Each of the two tanks on our floor cleaning robot is closed by a loose clear cover that people lift off daily, and it needs a seal; that makes 400 a year. The tank's neck has a flat rim. Its outer edge is 176 x 276 mm with 38 mm corners, and beyond that the rim rounds off. The mouth inside it is 150 x 250. In one tank a fan draws up to 18 kPa, which is all that holds the cover down. The seal is glued under the cover, whose skirt has nearly 4 mm of play round the neck on each side. The rim is a plastic moulding and not quite flat. Water, detergent and dirt get on it.

With no latches the seal has to close under suction alone, so it must be soft and fairly narrow. I cut it from 8 mm closed-cell foam, which doesn't soak up dirty water and follows an uneven rim.

The outside matches the rim's flat. The inside is 154 x 254, so it is 2 mm clear of the mouth when the cover sits centred, and the ring is 11 mm wide. With the cover 4 mm to one side, the ring overhangs the mouth by 2 mm at one edge, and at the other 7 mm of its width still lies on the flat, so it still closes. Suction on the area inside pulls with 0.018 × 154 × 254 = 704 N. Over the ring's 8,850 mm² that is 80 kPa, which should squeeze a medium foam by about a quarter, to 6 mm. That leaves travel for the rim's errors. A flat ring needs only a simple cutting tool. The foam's grade is to be settled by a leak test.

CAD program (build123d, mm):

```python
"""Cover gasket. Drawn free; the vacuum draws the cover down on it by a quarter."""

from build123d import *

NECK_W = 190
NECK_L = 290
NECK_R = 45
MOUTH_RIM = 20


def windows(*sizes):
    """Rounded windows (x, z, width, height, radius) as one sketch."""
    with BuildSketch(mode=Mode.PRIVATE) as sketch:
        for x, z, w, h, r in sizes:
            with Locations((x, z)):
                RectangleRounded(w, h, r)
    return sketch.sketch


def neck_plan(grow):
    return windows((0, 0, NECK_W + 2 * grow, NECK_L + 2 * grow, NECK_R + grow))


FOAM_T = 8

with BuildPart() as gasket:
    extrude(neck_plan(-7) - neck_plan(2 - MOUTH_RIM), FOAM_T)

result = gasket.part
```
